One handle of our bolt cutter needs a head that takes both a jaw and the tongue of the opposite handle. We make 50,000 tools a year, with one such head in each.

All positions are from the centre pin, x toward the grips, tool shut.

- The tongue on the centre pin is 12.1 mm thick and 10 mm in radius. The pin is 9.85 mm in diameter through the tongue and in front of it, with an 8 mm tail to be set behind it.
- The jaw eye is 12 mm thick and 9 mm in radius. Its bolt, 7 mm ahead and 30.5 mm to the side, is 11.4 mm in diameter in front of the eye and 7.9 mm behind it.
- The tube begins 64 mm behind and 30 mm to the side, splayed 4.2°. Its flat oval bore is 21 x 16 mm before squeezing.

Loads are 11 kN from the jaw and 750 N from the hand, 350 mm along the tube. The handles close against each other on the centre line. Wet outdoor use.

The tongue and the jaw eye are almost equally thick, so one 12.4 mm slot takes both, and a side cutter saws it in one straight pass. Its bottom lies 11 mm behind the centre pin, 1 mm clear of the tongue. The cheeks are 4.8 mm thick, which makes the fork 22 mm outside.

The holes are stepped to suit the pins. At the centre they are 10 mm in the front cheek and 8 mm in the back, leaving a face for the pin's shoulder. At the jaw they are 11.5 and 8 mm.

I drop forge the head in 23MnB4, harden it in oil and paint it. Behind the fork, both faces are recessed to a 14 mm web inside an outer rim.

A 19.6 x 14.6 mm spigot, 75 mm long, enters the tube with 0.7 mm a side. The hand bends its root to about 430 MPa, so that corner has a 2 mm radius. A lug with a flat on the centre line ends the stroke.

The model, in CadQuery:

```python
"""Female head. x = 0 lies 97 mm ahead of the centre pin; z = 0 is the middle plane, and the tool's front is down."""

from math import asin, atan2, cos, hypot, radians, sin
import cadquery as cq

TAIL_X, TAIL_Y = 90, 30.5  # tail bolts
CENTRE_X = 97  # centre rivet, about 7 short of dead centre
PIN_D = 10
FRONT_D, BACK_D = 11.5, 8  # reamed holes in the cheeks: the front one for a tail bolt, the back one for that and the rivet
DRAFT, EDGE_R, ROOT_R = 6, 1.5, 3
RAMP = 35  # walls of recesses, from upright
FORK_T, WEB_T, SLOT_W = 22, 14, 12.4
BOSS_R, LUG_X, LUG_R = 10, 151.5, 3.5
ROOT, SPLAY = (161, 30), 4.2  # where the tube starts, and its angle to the centre line
ON_TUBE = cq.Location((*ROOT, 0), (0, 0, 1), SPLAY)
COLLAR = [(*(ON_TUBE * cq.Location((-3, y, 0))).toTuple()[0][:2], 3) for y in (-9.5, 9.5)]
HEAD_ARCS = [(CENTRE_X, 0, BOSS_R), (118.5, 0, -11), (134.5, 1, -13), (LUG_X, 1.5, LUG_R), (161.5, 10, -6), *COLLAR,
             (118, 158, -120), (TAIL_X, TAIL_Y, BOSS_R), (84, 13, -8)]
FEMALE_RECESS = [(119, -12, 6), (170, -12, 8), (170, 0, 8), (162, 23, -6), (150, 29, 5), (118, 27, 5)]
SLOT_DEPTH = 11  # from a pin to the bottom of its slot
SPIGOT_L, SPIGOT_END_R, SPIGOT_ROOT_R = 75, 5, 2
DIMPLE_X, DIMPLE_R, DIMPLE_DEPTH = 55, 6, 1.5  # in the tube's back; it locks into a hollow of the spigot
OVAL_W = 24
OVAL_H = 19
OVAL_WALL = 2.2
FAR = 100  # reach of cuts that run out of a piece


def outline(arcs):
    """The closed wire round arcs that are joined by their common tangents."""
    tangents = []
    for (x0, y0, r0), (x1, y1, r1) in zip(arcs, arcs[1:] + arcs[:1]):
        way = atan2(y1 - y0, x1 - x0) + asin((r0 - r1) / hypot(x1 - x0, y1 - y0))
        tangents.append(((x0 + r0 * sin(way), y0 - r0 * cos(way)), (x1 + r1 * sin(way), y1 - r1 * cos(way))))
    first, last = tangents[0]
    path = cq.Workplane("XY").moveTo(*first).lineTo(*last)
    for start, end in tangents[1:]:
        path = path.tangentArcPoint(start, relative=False).lineTo(*end)
    return path.tangentArcPoint(first, relative=False).close()


def recess(mouth, depth, radius):
    """A hollow below z = 0, with sloping walls and a rounded foot."""
    return mouth.extrude(depth, taper=RAMP).faces(">Z").edges().fillet(radius).mirror("XY")


def crest(half):
    """The edges where the drafted sides of a half forging meet its top."""
    sides = [f for f in half.faces().vals() if abs(f.normalAt().z - sin(radians(DRAFT))) < 0.01]
    edges = [e for f in sides for e in f.Edges()]
    return [e for e in edges if e.Center().z > 0.1 and sum(e.isSame(other) for other in edges) == 1]


def dimple(radius):
    """A ball that hollows the spigot's lower face; its mirror image hollows the upper one, where the dent in the tube's back locks."""
    return cq.Workplane("XZ", origin=(DIMPLE_X, 0, DIMPLE_DEPTH - OVAL_H / 2 - DIMPLE_R)).sphere(radius)


def head_forging():
    hollow = dimple(DIMPLE_R + OVAL_WALL)
    spigot = (
        cq.Workplane("YZ", origin=(-4, 0, 0))
        .slot2D(OVAL_W - 2 * OVAL_WALL, OVAL_H - 2 * OVAL_WALL)
        .extrude(SPIGOT_L + 4)
        .faces(">X").edges().fillet(SPIGOT_END_R)
        .cut(hollow)
        .cut(hollow.mirror("XY"))
    )

    half = outline(HEAD_ARCS).extrude(FORK_T / 2, taper=DRAFT)
    half = half.cut(recess(outline(FEMALE_RECESS), (FORK_T - WEB_T) / 2, ROOT_R).translate((0, 0, FORK_T / 2)))
    rim = crest(half)
    half = half.edges(">Z").filter(lambda e: not any(e.isSame(r) for r in rim)).fillet(EDGE_R)
    half = half.newObject(crest(half)).fillet(EDGE_R)

    # the spigot's root lies within this box, and no other whole edge does
    x, y = ROOT
    root = cq.selectors.BoxSelector((x - 2, y - 10.5, -8), (x + 2, y + 10.5, 8), boundingbox=True)
    return (
        half.mirror("XY", union=True)
        .union(cq.Workplane(obj=spigot.val().moved(ON_TUBE)))
        .edges(root).fillet(SPIGOT_ROOT_R)
    )


head = head_forging()

# the stop face
head = head.cut(cq.Workplane("XY").box(4 * LUG_R, FAR, FAR).translate((LUG_X, -FAR / 2, 0)))

# the fork's slot
head = head.cut(cq.Workplane("XY").box(FAR, FAR, SLOT_W).translate((CENTRE_X + SLOT_DEPTH - FAR / 2, 0, 0)))

for at, front, back in (((TAIL_X, TAIL_Y), FRONT_D, BACK_D), ((CENTRE_X, 0), PIN_D, BACK_D)):
    head = head.cut(cq.Workplane("XY").moveTo(*at).circle(front / 2).extrude(-FORK_T))
    head = head.cut(cq.Workplane("XY").moveTo(*at).circle(back / 2).extrude(FORK_T, both=True))

result = head
```
